- Gives a metal leg of a walking robot, 475 g with its load, its grip on smooth classroom floors.
- The leg's end is a flat strip, 12.7 mm wide and 1.5 thick, with a full round tip.
- The leg leans up to 32 degrees either way while its foot is on the floor.
- Load: at worst the robot's whole weight, 4.7 N, on one foot, with some scuffing at each step.
- Pupils push it on and pull it off by hand; it must not drop off in use.
- 12,000 a year.

Grip and a hold without fasteners both point to rubber, moulded as a cap. The socket is 12.2 mm wide and 1.2 thick, so it stretches by 0.5 and 0.3 mm over the strip and holds by friction over a depth of 12.7 mm.

The outside follows the strip's round tip at 7.25 mm radius. Whatever the lean, the foot rolls on a curve and never stands on a corner. The rubber is 0.9 mm thick under the tip, and that is what scuffing wears away.

The cap is 3.6 mm thick overall, so it stands about 1 mm proud of each face of the strip. Its outer edges are rounded.

It is pressed in a simple cavity, with a blade that forms the socket. The socket is open at the top and has no undercut, so the foot strips straight off the blade.

The part in CadQuery (millimetres):

```python
"""Foot."""

import cadquery as cq

SHEET = 1.5
LINK_W = 12.7
FOOT_WALL, FOOT_T, FOOT_DEPTH = 0.9, 3.6, 12.7
FOOT_STRETCH = (0.5, 0.3)  # by which the socket is narrower and thinner than the leg


def tongue(width, depth, thickness):
    """A flat tongue with a round tip, from z = 0 down."""
    r = width / 2
    return (
        cq.Workplane("XZ")
        .moveTo(-r, 0)
        .lineTo(-r, r - depth)
        .threePointArc((0, -depth), (r, r - depth))
        .lineTo(r, 0)
        .close()
        .extrude(thickness / 2, both=True)
    )


def foot_socket():
    """The room for a leg's tip, a little tighter than the leg. The mouth is at z = 0, the tip below."""
    return tongue(LINK_W - FOOT_STRETCH[0], FOOT_DEPTH, SHEET - FOOT_STRETCH[1])


socket = foot_socket()
foot = (
    tongue(LINK_W + 2 * FOOT_WALL, FOOT_DEPTH + FOOT_WALL, FOOT_T)
    .faces("|Y")
    .edges("not >Z")
    .fillet(0.4 * FOOT_T)
    .cut(socket)
)

result = foot
```
